A rubber track runs round a sprocket and a sliding idler. Design the outer side of the frame inside its loop. The datum lies on the line through both axles, 215 mm ahead of the sprocket's; x runs rearward, y up.

- Idler guide block: 44 × 30 mm, centre travelling from x −333 to −285 at y 0.
- Three roller axles, M10 bolts: (−18, −98), (−114, −98), (−92, 98).
- Tensioning screw at y 0: 24 mm hexagon from x −64 to −50, lock nut from −40 to −25. Both are turned by spanner from outside.
- The screw's thrust plate: x −50 to −40, y −34 to 26, welded to this part.
- End plate at x 42; roof under y 32.
- Two covers, M6 screws: (−372, −62), (−372, 4), (−160, −62), (−160, 4), (−110, −46), (−45, −46).

Stay within 140 mm of the axle line. A stone in the track can load the idler with 21 kN, shared with the opposite plate. Grit and sewage. 120 a year.

The load and the many openings in one flat shape lead to 8 mm S355, laser-cut, then tapped M6 for the covers and welded in.

The guide slot is 92 × 30.7 mm. Its length is the block plus its travel, so its ends are the idler's stops. Two windows, 21 and 15 mm wide and 94 mm high, let a spanner swing on the screw and its nut, and leave it 9 mm of the hexagon and 10 mm of the nut to grip. The web left between them is 20 mm wide, and the 10 mm thrust plate is welded behind it. That leaves 5 mm of web on each side of the thrust plate, for the 4 mm fillets that it needs. Windows 3 mm wider toward the web would leave 2 mm, too little for them.

Beside the rear window about 58 mm of plate height remains. Half of 21 kN over 58 × 8 mm is 23 MPa. The load passes about 80 mm above that section's middle, and the bending brings the strip over the window to about 100 MPa, which S355 carries.

A post rises to y 118 for the upper roller, and a round lobe of 32 mm radius surrounds the rear lower axle. The front end spreads into a guard beside the idler.

The part in CadQuery (millimetres):

```python
"""Outer frame plate, drawn from the brief's datum, with z = 0 at mid-thickness. SPROCKET_Y, IDLER_Y and the y in the loops over screws and windows are places along x."""

import math
import cadquery as cq

CLEAR = {3: 3.2, 5: 5.5, 6: 6.6, 8: 9, 10: 11, 12: 13.5}
EDGE_BREAK = 0.4  # on the cut edges, as the plate is too long for the tumbler
TRACK_PITCH = 60
TRACK_LINKS = 34
TEETH = 16
WHEEL_R = 143
WHEELBASE = (TRACK_LINKS - TEETH) * TRACK_PITCH / 2
SPROCKET_Y = 215
IDLER_Y = SPROCKET_Y - WHEELBASE
ROLLER_R = 45
ROLLERS = [(-18, ROLLER_R - WHEEL_R), (-114, ROLLER_R - WHEEL_R), (-92, WHEEL_R - ROLLER_R)]
OUTER_T = 8
FRAME_FRONT, FRAME_END, FRAME_TOP, FRAME_LOW = -400, 42, 32, -110
SIDE_SCREWS = [(y, w) for y in (-372, -160) for w in (-62, 4)]
LID_SCREWS = [(-110, -46), (-45, -46)]
SPANNER_WAYS, SPANNER_TOP, SPANNER_LOW = [(-65.5, 21), (-27.5, 15)], 22, -72  # x and width of the windows at the tensioning screw and its lock nut; the web between them has room for the thrust plate's fillets
SLACKEN, TIGHTEN, BLOCK_L, BLOCK_H = 40, 8, 44, 30  # the idler's travel to fit a track and to take up its wear


def outline(*corners):
    """A plate through corners (x, y), or (x, y, radius) where one is rounded."""
    plate = (
        cq.Workplane("XY", origin=(0, 0, -OUTER_T / 2))
        .polyline([c[:2] for c in corners])
        .close()
        .extrude(OUTER_T)
    )
    for x, y, radius in (c for c in corners if len(c) > 2):
        plate = plate.edges("|Z").edges(cq.selectors.NearestToPointSelector((x, y, 0))).fillet(radius)
    return plate


def frame_side():
    """What both plates of a track frame share: idler guard, carrier post, roller lobe, slot and axle holes."""
    return (
        outline((FRAME_FRONT, FRAME_LOW, 45), (FRAME_END, FRAME_LOW), (FRAME_END, FRAME_TOP), (-52, FRAME_TOP, 6), (-52, 118, 10), (-138, 118, 10),
                (-138, FRAME_TOP, 6), (-228, FRAME_TOP, 10), (-326, 110, 20), (-428, 62, 12), (FRAME_FRONT, FRAME_TOP, 10))
        .pushPoints([ROLLERS[0]])
        .circle(32)
        .extrude(OUTER_T)
        .edges("|Z")
        .filter(lambda e: abs(math.dist((e.Center().x, e.Center().y), ROLLERS[0]) - 32) < 0.01 and abs(e.Center().y - FRAME_LOW) < 0.01)
        .fillet(OUTER_T / 2)
        .pushPoints([(IDLER_Y + (SLACKEN - TIGHTEN) / 2, 0)])
        .rect(BLOCK_L + SLACKEN + TIGHTEN, BLOCK_H + 0.7)
        .cutBlind(OUTER_T)
        .pushPoints(ROLLERS)
        .circle(CLEAR[10] / 2)
        .cutBlind(OUTER_T)
    )


part = frame_side()
for y, width in SPANNER_WAYS:
    window = cq.Workplane("XY").box(width, SPANNER_TOP - SPANNER_LOW, OUTER_T).edges("|Z").fillet(4)
    part = part.cut(window.translate((y, (SPANNER_TOP + SPANNER_LOW) / 2, 0)))
part = part.faces("|Z").edges().chamfer(EDGE_BREAK)

# the screw holes keep sharp rims
screw_holes = (
    cq.Workplane("XY", origin=(0, 0, -OUTER_T / 2))
    .pushPoints(SIDE_SCREWS + LID_SCREWS)
    .circle(3)
    .extrude(OUTER_T)
)

result = part.cut(screw_holes)
```
